A drone's camera pod is closed from behind by this cover, which must also clamp the cameras' plate and keep the tilt servo's case from turning. From the tilt axis (x along it, y rearward, z up), the housing's rim lies at y 6, 40 mm wide and from z −26.2 to 30, with a 1.8 mm wall and 9 mm bushes entering at the axis; the plate's rear face is at y −8.5, and four M2 × 20 screws run through it into inserts at (±14.4, 21.5) and (±14, −11), with two 4 mm camera screw heads at (±5, −15.5). The servo case fills x −7 to 10, y ±4, z −19 to 4.5, hangs by its own shaft at +x on a hub fixed outside the pod, which is pushed on from that side, and must float apart from two rubber pads, 5 × 1.5 mm, at z −15.5; it stalls at 0.2 N m, three plugs of 4 × 2.8 mm pass out at the back, and 10,000 are needed a year.

Clamping the plate comes first, so four pillars reach forward to it and the rim stays 0.4 mm open. The screws then squeeze pillar, plate and boss, and never just the seam. Their heads sink into the back, 16 mm behind the plate.

The servo must not be held twice. Two jaws grip only its far end, through the pads, with their faces at y ±5.25, which squeezes each pad by 0.25 mm. At stall a pad takes 0.2 / 0.0155 = 13 N. The jaws are 5.2 mm wide to pass between the camera screws. A separate rib, 0.5 mm behind the case, backs it while the hub is pushed on.

PA6-GF30 keeps jaws and pillars stiff, and one slide in the mould forms the gap between the jaws. The root that joins the jaws reaches down to z −23.5, where it merges with the cover's lower wall and still clears the housing by 0.9 mm. If it ended at z −22.5, it would stop 0.2 to 0.45 mm above the wall, and the steel for this slit, 4.5 mm deep, would be too thin to last. A lip enters the housing with 0.3 mm of play, and small ribs on it take that up. It is notched for the bushes. A 7 mm hole in the back passes the plugs one by one.

The model, in build123d:

```python
"""Pod cover. Closes the pod and clamps the camera plate by its pillars. The servo rides on the tilt hub by its own shaft:
the cover only holds its far end against turning, between two rubber pads, so that the bushes alone locate the pod."""

import math
from build123d import *

M2_CLEAR = 2.2
DRAFT, RIB_DRAFT = 1, 0.6  # of the mouldings' walls, and of their ribs and bores
SLOPE = math.tan(math.radians(DRAFT))
POD_W, POD_TOP, POD_BOTTOM = 40, 32.5, -26.5
POD_WALL, POD_RIM, POD_RISE = 2, (2.2, 1.8), 0.3  # thickness of the cover's back and of the servo's rib; the housing's side walls, further forward and at its rim; how far its bottom edge has risen at the rim
POD_TOP_R, POD_BOTTOM_R, POD_FALL = 10, 16, 2.5
POD_BACK = 6
COVER_D, COVER_BEVEL, COVER_LIP = 5, 2, 1.5
COVER_PLAY, COVER_RIB_X, COVER_RIB_ZS, COVER_RIB_R = 0.3, 6, (-8.5, 15), 0.6  # ribs on the lip take up its play and centre the cover
COVER_GAP = 0.4  # at the seam, so that the pillars bear on the camera plate
CARRIER_Y = -10
CARRIER_T = 1.5
POD_SCREWS = [(side * x, z) for side in (-1, 1) for x, z in ((14.4, 21.5), (14, -11))]
POD_PILLAR_R = 2.5
POD_COLLAR_R = 3.5
POD_SCREW_Y = 7.5
POD_SCREW_BORE = 4.4
POD_EXIT = (-8, -16)
POD_EXIT_HOLE = 7
SERVO_X, SERVO_T, SERVO_Z = (-7, 10), 8, (-19, 4.5)
SERVO_FLOAT, JAW_W, JAW_T = 0.5, 5.2, 2.5  # the room round the servo; the jaws that take its torque
JAW_PAD, JAW_PAD_Z, JAW_SQUEEZE = (5, 1.5), -15.5, 0.25  # a rubber pad in each jaw
JAW_Y = SERVO_T / 2 + JAW_PAD[1] - JAW_SQUEEZE
BUSH_D = 9


def outline(points, plane=Plane.XY):
    """A face through corners (u, v) or (u, v, radius)."""
    runs = []
    for k, p in enumerate(points):
        here = Vector(p[0], p[1])
        back, on = ((Vector(q[0], q[1]) - here).normalized() for q in (points[k - 1], points[(k + 1) % len(points)]))
        if len(p) == 2:
            runs.append([here])
            continue
        half = math.radians(back.get_angle(on)) / 2
        run = p[2] / math.tan(half)
        runs.append([here + back * run, here + (back + on).normalized() * (p[2] / math.sin(half) - p[2]), here + on * run])
    edges = []
    for run, following in zip(runs, runs[1:] + runs[:1]):
        if len(run) == 3:
            edges.append(Edge.make_three_point_arc(*run))
        if (following[0] - run[-1]).length > 1e-6:
            edges.append(Edge.make_line(run[-1], following[0]))
    return plane * Face(Wire(edges))


def both_sides(half):
    """The corners of an outline that is symmetric about its v axis."""
    return half + [(-p[0], *p[1:]) for p in reversed(half)]


def drafted(plane, face, depth, angle=DRAFT):
    """A body that rises from a face, drawn in a plane's axes, and narrows as it leaves the mould; a negative depth runs against the normal."""
    body = Solid.extrude_taper(face if face.normal_at().Z > 0 else -face, (0, 0, abs(depth)), angle)
    return plane * (body if body.center().Z * depth > 0 else body.mirror(Plane.XY))


def core_pin(plane, d, length):
    """A hole that has its size at the plane, and widens along the normal, where its pin draws out."""
    return Solid.make_cone(d / 2, d / 2 + length * math.tan(math.radians(RIB_DRAFT)), length, plane)


def oblong(u0, u1, v0, v1, *radius):
    return outline([(u0, v0, *radius), (u1, v0, *radius), (u1, v1, *radius), (u0, v1, *radius)])


def disc(u, v, r):
    return Face(Wire.make_circle(r, Plane((u, v, 0))))


def across(y):
    """The plane square to Y at y, with x and z as its axes; it faces the nose."""
    return Plane.XZ.offset(-y)


LOW = (Align.CENTER, Align.CENTER, Align.MIN)
Y = Vector(0, 1, 0)


def pod_corners(side, top, bottom):
    """The pod's outline, drawn in at the sides, the top and the bottom."""
    w = POD_W / 2 - side
    return [(w, POD_BOTTOM + bottom, POD_BOTTOM_R - side * 0.6), (w, POD_TOP - top, POD_TOP_R - side * 0.3)]


def pod_section(y, side=0.0, top=0.0, bottom=0.0):
    return outline(both_sides(pod_corners(side, top, bottom)), across(y))


def pod_inset(y, inset):
    """The outline of the pod's seam, drawn in all round."""
    return pod_section(y, inset, POD_FALL + inset, POD_RISE + inset)


def cover_pocket():
    return Solid.make_loft([pod_inset(y, POD_RIM[1] + COVER_LIP + more).wire() for y, more in ((POD_BACK - COVER_LIP, 0), (POD_BACK + COVER_D - POD_WALL, 0.2))], ruled=True)


def jaw_gap(top):
    """The room between the servo's jaws, from their root up to a height."""
    foot = SERVO_Z[0] - SERVO_FLOAT
    return outline(both_sides([(JAW_Y + (foot - JAW_PAD_Z) * SLOPE, foot, 1), (JAW_Y + (top - JAW_PAD_Z) * SLOPE, top)]), Plane.YZ)


def cover_bores():
    """For the four screws and their heads."""
    tip = CARRIER_Y + CARRIER_T
    return [core_pin(Plane((x, y, z), z_dir=Y), d, length) for x, z in POD_SCREWS for y, d, length in ((tip, M2_CLEAR, POD_SCREW_Y - tip), (POD_SCREW_Y, POD_SCREW_BORE, COVER_D))]


seam, back, lip, inset = POD_BACK + COVER_GAP, POD_BACK + COVER_D, COVER_LIP + COVER_GAP, POD_RIM[1] + COVER_RIB_R
floor, tip = back - POD_WALL, JAW_PAD_Z + JAW_PAD[0] / 2 + 0.3
ribs = [(side * x, z) for side in (-1, 1) for x, z in (*[(POD_W / 2 - inset, z) for z in COVER_RIB_ZS], (COVER_RIB_X, POD_TOP - POD_FALL - inset))]
with BuildPart() as pocket:
    add(cover_pocket())
    add([drafted(across(floor), disc(x, z, POD_COLLAR_R), floor - POD_BACK) for x, z in POD_SCREWS], mode=Mode.SUBTRACT)
with BuildPart() as jaws:
    add(drafted(across(floor), oblong(-JAW_W / 2, JAW_W / 2, SERVO_Z[0] - SERVO_FLOAT - JAW_T - 1.5, tip), floor + JAW_Y + JAW_T, RIB_DRAFT))  # their root merges with the cover's lower wall
    extrude(jaw_gap(0), JAW_W, both=True, mode=Mode.SUBTRACT)
with BuildPart() as cover:
    loft([pod_inset(seam, 0), pod_inset(back - COVER_BEVEL, 0.1), pod_inset(back, COVER_BEVEL)], ruled=True)
    extrude(pod_inset(seam, POD_RIM[1] + COVER_PLAY), lip, dir=-Y)
    with Locations(*[Plane((x, seam, z), z_dir=-Y) for x, z in (*ribs, (0, POD_BOTTOM + POD_RISE + inset))]):
        Cylinder(COVER_RIB_R, lip / 2, align=LOW)
        with Locations((0, 0, lip / 2)):
            Cone(COVER_RIB_R, COVER_RIB_R - COVER_PLAY - 0.1, lip / 2, align=LOW)
    add(pocket.part, mode=Mode.SUBTRACT)
    with BuildSketch(across(seam)):  # the lip passes the bushes, and the slide that forms the jaws
        Rectangle(POD_W, BUSH_D + 4)
        Rectangle(JAW_W + 3, POD_TOP, align=(Align.CENTER, Align.MIN))
    extrude(amount=lip, mode=Mode.SUBTRACT)
    add([drafted(across(floor), disc(x, z, POD_PILLAR_R), floor - CARRIER_Y - CARRIER_T, RIB_DRAFT) for x, z in POD_SCREWS])
    add(jaws.part)
    stop = SERVO_X[0] - SERVO_FLOAT  # backs the servo while the hub is pushed onto it
    add(drafted(across(floor), oblong(stop - POD_WALL, stop, -SERVO_T / 2, SERVO_T / 2), floor - 1, RIB_DRAFT))
    add(cover_bores(), mode=Mode.SUBTRACT)
    with Locations(Plane((POD_EXIT[0], back, POD_EXIT[1]), z_dir=Y)):
        Hole(POD_EXIT_HOLE / 2, POD_WALL + 0.1)

result = cover.part
```
